The lower arm of a robot swings between two cheeks. A reducer carries it on one side; your part carries it on the other, from the cheek to a bearing in the arm. Measure inward from the cheek's machined outer seat.

- Cheek: bore 224.15 mm, 35 long, split and pinched by a screw; twelve M10 threads on a 248 mm circle; the seat is 278 across.
- Bearing: 200 × 250 × 24, lying from 46 to 70. The reducer fixes the arm sideways, so the inner ring must be free to slide.
- Screw heads turn with the arm from 84 inward. Cables pass 50 mm outside the seat.

When the arm hits its end stop, up to 85 kN can act across the bearing. It goes in from outside, after the arm. 400 a year.

To enter from outside, the part must step down inward: a 274 mm flange, a 224 mm pilot, then a 200 mm journal. It ends at 80, 4 mm short of the turning screw heads.

Solid, it would be a heavy lump for little gain, so it is a cup, sand-cast in ductile iron with a 14 mm floor. At the journal the ring is about 13 mm thick and has 7,600 mm² of section; 85 kN shears it at 11 MPa on average.

Journal, pilot and flange are turned in one chucking, so they run true to each other. The journal is 0.03 mm under 200, and its shoulder stands 1 mm off the bearing, which leaves the ring free to slide. The pilot enters with about 0.2 mm play, which the pinched cheek takes up. The M10 heads are sunk 10.5 mm into the 17 mm flange.

The model, in CadQuery:

```python
"""Trunnion. z = 0 is the cheek's outer seat, and z points outward: depths inward are negative."""

import cadquery as cq

TRUNNION_BODY, TRUNNION_D = 224, 274
BODY_R, FLANGE_R = TRUNNION_BODY / 2 - 0.03, TRUNNION_D / 2
EDGE = 1  # chamfer on the square outside corners

# the turned profile (r, z)
TRUNNION = [
    (0, -80),
    (90 - EDGE, -80),
    (90, -80 + EDGE),
    (90, -73),
    (98, -73),
    (99.985, -71),
    (99.985, -45),
    (BODY_R - EDGE, -45),
    (BODY_R, -45 + EDGE),
    (BODY_R, 0),
    (FLANGE_R - EDGE, 0),
    (FLANGE_R, EDGE),
    (FLANGE_R, 17 - EDGE),
    (FLANGE_R - EDGE, 17),
    (103, 17),
    (101, -24),
    (88, -30),
    (86, -66),
    (0, -66),
]

trunnion = cq.Workplane("XZ").polyline(TRUNNION).close().revolve(360, (0, 0, 0), (0, 1, 0))

# counterbored through holes for M10 screws; the bolt circle straddles the axes
trunnion = (
    trunnion.copyWorkplane(cq.Workplane("XY", origin=(0, 0, 17)))
    .polarArray(124, 15, 360, 12)
    .cboreHole(11, 18, 10.5)
)

result = trunnion
```
